Sixteen of these a year join a strain-wave gear to the wheel or leg that it turns. Measured from the output face inward:
- the driven piece has a 20 mm pilot bore, six M5 clearance holes and a 4 mm dowel hole or slot on a 34 mm circle; a wheel's cover takes an M4 screw on the axis
- a shaft seal, 48 mm bore, runs from 12.5 to 19.5 mm
- a bearing's inner ring, 40 mm bore and at least 9.88 mm wide, starts at 20 mm; a ring 2.5 thick with 26.4 bore and six M3 on a 35 mm circle clamps it
- the gear cup's flange lies at 33 mm, with 11 mm bore, six M5 on 19 mm and two 3 mm pins on 21 mm

It carries 25 N m, 40 N m from the brake, and at a leg the wheel's 280 N along the axis with 192 N sideways, 274 mm outside the face. Dust outside, grease inside.

Bearing, seal, gear cup and wheel must all run true to one axis, so this is one turned piece, in 7075-T6 for strong threads. The holes follow on the mill.

The 48 mm collar is the seal's track and the bearing's shoulder. It should be hard anodised, because the seal would wear bare aluminium. The bearing's seat is 9.85 mm long, shorter than the narrowest ring, so the clamp always grips the ring and not the hub.

A 26 mm boss rises through the clamp to carry the cup, with a 3 mm high pilot to centre it. Six M5 at 5.5 kN each hold 6 × 5.5 × 0.15 × 9.5 = 47 N m by friction, more than the brake's 40.

On the output side a pilot 7 mm long centres the driven piece. A central M4 thread is there for a cover. Every hole is blind, so grease can't leak through the hub.

The model, in FreeCAD:

```python
"""Output hub. Its output face lies at z = 17, and z runs inward, toward the gear."""

import math
import FreeCAD as App
import Part
from FreeCAD import Vector

FIT = 0.03
HUB_Z, HUB_D, HUB_PCD, PILOT_D, PILOT_L = 17, 48, 34, 20, 7
ROLLER_ID = 40
ROLLER_W = 10
ROLLER_Z = 37
ROLLER_TOP = ROLLER_Z + ROLLER_W
DOWEL = 4
HUB_PIN_ANGLE = 90
CLAMP_PCD = 35
NIP = 0.15
CUP_Z = 50
CUP_BORE = 11
CUP_PCD = 19
CUP_SEAT_D, CUP_PIN, CUP_PIN_PCD = 26, 3, 21  # the cup stands on a turned boss of the hub, on six M5 and two diamond pins
CUP_PIN_ANGLE = 30
UP, DOWN = Vector(0, 0, 1), Vector(0, 0, -1)
PITCH = {3: 0.5, 4: 0.7, 5: 0.8}


def drill(d, points, along, depth):
    return [Part.makeCylinder(d / 2, depth, p, along) for p in points]


def tapped(m, points, along, depth):
    """Blind tapped holes at the major diameter, with the deeper hole drilled before tapping."""
    return drill(m, points, along, depth) + drill(round(m - PITCH[m], 1), points, along, depth + 2 * PITCH[m])


def reamed(d, points, along, depth):
    """Blind reamed holes, with the deeper hole drilled before reaming."""
    return drill(d, points, along, depth) + drill(round(d - 0.2, 1), points, along, depth + 1)


def polar(r, angle):
    return r * math.cos(math.radians(angle)), r * math.sin(math.radians(angle))


def circle_of(pcd, count, start=0):
    return [polar(pcd / 2, start + k * 360 / count) for k in range(count)]


def level(points, z):
    return [Vector(x, y, z) for x, y in points]


def chamfered(profile):
    """The corners of a turned profile, in the XZ plane."""
    corners, out = [Vector(p[0] / 2, 0, p[1]) for p in profile], []
    for k, (p, at) in enumerate(zip(profile, corners)):
        sides = (corners[k - 1], corners[(k + 1) % len(corners)])
        out += [at + (side - at).normalize() * p[2] for side in sides] if len(p) > 2 else [at]
    return out


def turn(profile):
    points = chamfered(profile)
    half = Part.Face(Part.makePolygon(points + points[:1]))
    return half.revolve(Vector(0, 0, 0), Vector(0, 0, 1), 360)


HUB_SCREWS, HUB_DOWEL = circle_of(HUB_PCD, 6), [polar(HUB_PCD / 2, HUB_PIN_ANGLE)]
CUP_SCREWS, CUP_DOWELS, CLAMP_SCREWS = circle_of(CUP_PCD, 6), circle_of(CUP_PIN_PCD, 2, CUP_PIN_ANGLE), circle_of(CLAMP_PCD, 6, 30)
# diameter, z and, where there is one, chamfer of each corner
OUTPUT_HUB = [(0, HUB_Z - PILOT_L), (PILOT_D - FIT, HUB_Z - PILOT_L, 0.8), (PILOT_D - FIT, HUB_Z), (HUB_D, HUB_Z, 0.5), (HUB_D, ROLLER_Z, 0.8), (ROLLER_ID, ROLLER_Z),
              (ROLLER_ID, ROLLER_TOP - NIP, 0.5), (CUP_SEAT_D, ROLLER_TOP - NIP), (CUP_SEAT_D, CUP_Z), (CUP_BORE - FIT, CUP_Z), (CUP_BORE - FIT, CUP_Z + 3, 0.5), (0, CUP_Z + 3)]
OUTPUT_HUB_HOLES = (tapped(5, level(HUB_SCREWS, HUB_Z), UP, 13.5) + reamed(DOWEL, level(HUB_DOWEL, HUB_Z), UP, 8)
                    + tapped(4, [Vector(0, 0, HUB_Z - PILOT_L)], UP, 10) + tapped(3, level(CLAMP_SCREWS, ROLLER_TOP - NIP), DOWN, 8.5)
                    + tapped(5, level(CUP_SCREWS, CUP_Z), DOWN, 12) + reamed(CUP_PIN, level(CUP_DOWELS, CUP_Z), DOWN, 7))

hub = turn(OUTPUT_HUB).cut(OUTPUT_HUB_HOLES)

result = hub.removeSplitter()
Part.show(result)
```
